Sixty a year, for the air cylinder that moves a wafer chuck's head. The bore is 127 mm and the air reaches 10 bar, which makes 10.5 kN of thrust either way, 100,000 strokes a year.

The piston sits on the rod's 54.95 mm seat. Its front bears on a 60 mm shoulder and a 70 mm ring nut bears on its back. The end blocks' faces are 54 mm apart and the stroke is 30 mm. The piston stops against the rear block. Forward, a soft bumper elsewhere stops it and gives a little under full thrust.

A fixed pin of 11.9 mm passes through the piston, parallel to the axis and 48 mm from it, to stop the head turning. It runs in a bronze bush, 16.05 mm outside and 14 mm long, and is sealed by an O-ring of 11.6 × 2.4 mm.

Use O-rings of 118 × 5.3 mm in the bore and 54 × 2.5 mm on the rod, and a guide strip of 6.3 × 1.5 mm.

Length is the tight dimension: 54 mm less the 30 mm stroke leaves 24 mm. The piston is 23 mm thick, so the bumper can give 1 mm before metal meets metal.

It is turned from 6061-T6. At full thrust it presses on the rod's shoulder over a ring from 56 to 60 mm in diameter, or 364 mm². That is 29 MPa, which aluminium carries easily.

The body is 126.5 mm in diameter. The guide strip stands 0.2 mm proud of it, so the strip touches the bore and the metal doesn't. The seal's groove has a 118 mm bottom, which squeezes the 5.3 mm cord by 15%. A third groove, inside the 55 mm bore, seals on the rod.

For the pin there is a 16 mm pocket, 17.2 mm deep from the back. The small O-ring goes in first and the pressed bush traps it, so no separate retainer is needed. Beyond the pocket the hole is 12.5 mm and clears the pin by 0.3 mm a side. The pocket stays 3 mm inside the seal's groove.

CAD program (FreeCAD, mm):

```python
"""Piston."""

import FreeCAD as App
import Part
from FreeCAD import Vector

EDGE = 0.5
GROOVE_W = 3.3
GROOVE_DEPTH = 2
BORE = 127
PISTON_D, PISTON_T, PISTON_BORE = 126.5, 23, 55
PISTON_SEAL_D, PISTON_SEAL_W, PISTON_SEAL_Z = 118, 7, 3.5
WEAR_D, WEAR_W, WEAR_Z, PISTON_GROOVE_Z = 123.9, 6.4, 13.5, 12
GUIDE_AT = (0, -48)
GUIDE_SEAT = 16
GUIDE_BUSH_L = 14
GUIDE_SEAL_W = 3.2
GUIDE_CLEAR = 12.5


def band(inner, outer, z, height):
    base = Vector(0, 0, z)
    return Part.makeCylinder(outer / 2, height, base).cut(Part.makeCylinder(inner / 2, height, base))


def holes(places, d, z, depth):
    """Holes from z, upward for a positive depth."""
    return [Part.makeCylinder(d / 2, abs(depth), Vector(x, y, min(z, z + depth))) for x, y in places]


piston = band(PISTON_BORE, PISTON_D, 0, PISTON_T)
piston = piston.makeChamfer(EDGE, [e for e in piston.Edges if isinstance(e.Curve, Part.Circle)])
piston = piston.cut(band(PISTON_SEAL_D, BORE, PISTON_SEAL_Z, PISTON_SEAL_W))
piston = piston.cut(band(WEAR_D, BORE, WEAR_Z, WEAR_W))
piston = piston.cut(Part.makeCylinder(PISTON_BORE / 2 + GROOVE_DEPTH, GROOVE_W, Vector(0, 0, PISTON_GROOVE_Z)))
piston = piston.cut(holes([GUIDE_AT], GUIDE_CLEAR, 0, PISTON_T))
piston = piston.cut(holes([GUIDE_AT], GUIDE_SEAT, 0, GUIDE_BUSH_L + GUIDE_SEAL_W))

result = piston.removeSplitter()
Part.show(result)
```
